The rear door of a control cabinet needs something to close against. Design that stop; 120 a year.

Datum: the floor's top, mid-width. The side walls' inner faces are 273.5 mm to each side, and the roof's underside is 1380.5 up. The stop stands upright 20 mm inside the cabinet's rear face and is welded to floor, walls and roof. The door is 502 mm wide and reaches from 2 to 1358 mm up. It carries foam tape 10 mm wide, whose outer edge is 5 mm inside the door's edge all round.

The lock sits 212 mm from the middle. Its tongue swings outward, reaches 36 mm from the lock's axis, and pulls on the stop from inside.

The fitted-out mounting plate goes in through this opening. Its lower edge hangs 12 mm above the floor, and it can be lifted by 15 mm on the way.

One flat frame seals, latches and braces the cabinet's open back, so it is cut from a single sheet of 1.5 mm DC01 by laser. The frame itself has no joints for dust to find, and no folds. Its outer edge lies outside the tape, though, so any gaps between the welds there are closed with paintable sealant, all round, before coating.

Outside it measures 547 x 1380.5 mm and fills the space between walls, floor and roof. The opening is 462 x 1316, which lets the frame reach 20 mm behind the door on every side. The tape covers 5 to 15 mm of that, so 5 mm remain inside it for a door that hangs a little off. The tongue's tip reaches 248 mm from the middle and the opening ends at 231: it bears on 17 mm.

The opening sits low. Its bottom strip is only 22 mm high, against 42.5 at the top and sides, so the mounting plate, lifted to 27 mm, passes over it by 5.

The opening's corners are rounded by 3 mm. The frame is coated after welding.

CAD program (FreeCAD, mm):

```python
"""Rear frame, lying on its outer face: y points up, and z into the cabinet.

The origin is the middle of its outside, 690.25 above the floor's top. CABINET_H, WALL_Z and REAR_DOOR are heights above the ground, where the floor's top is at 113.
"""

import FreeCAD as App
import Part
from FreeCAD import Vector

SHEET = 1.5
CABINET_W = 550
CABINET_H = (110, 1495)
FLOOR_T = 3
RETURN = 22
DOOR_GAP = 2
WALL_H = CABINET_H[1] - CABINET_H[0] - FLOOR_T - SHEET
WALL_Z = CABINET_H[0] + FLOOR_T + WALL_H / 2
REAR_DOOR_W = CABINET_W - 2 * (RETURN + DOOR_GAP)
REAR_DOOR = (CABINET_H[0] + FLOOR_T + DOOR_GAP, CABINET_H[1] - RETURN - DOOR_GAP)
JAMB = 20
INSIDE_W = CABINET_W - 2 * SHEET
outside = (INSIDE_W, WALL_H)
window = (REAR_DOOR_W - 2 * JAMB, REAR_DOOR[1] - REAR_DOOR[0] - 2 * JAMB)
window_y = sum(REAR_DOOR) / 2 - WALL_Z
t = SHEET

piece = Part.makeBox(*outside, t, Vector(-outside[0] / 2, -outside[1] / 2, 0))
opening = Part.makeBox(*window, t + 2, Vector(-window[0] / 2, window_y - window[1] / 2, -1))
corners = [e for e in opening.Edges if e.BoundBox.ZLength > t]
opening = opening.makeFillet(3, corners)

result = piece.cut(opening)
Part.show(result)
```
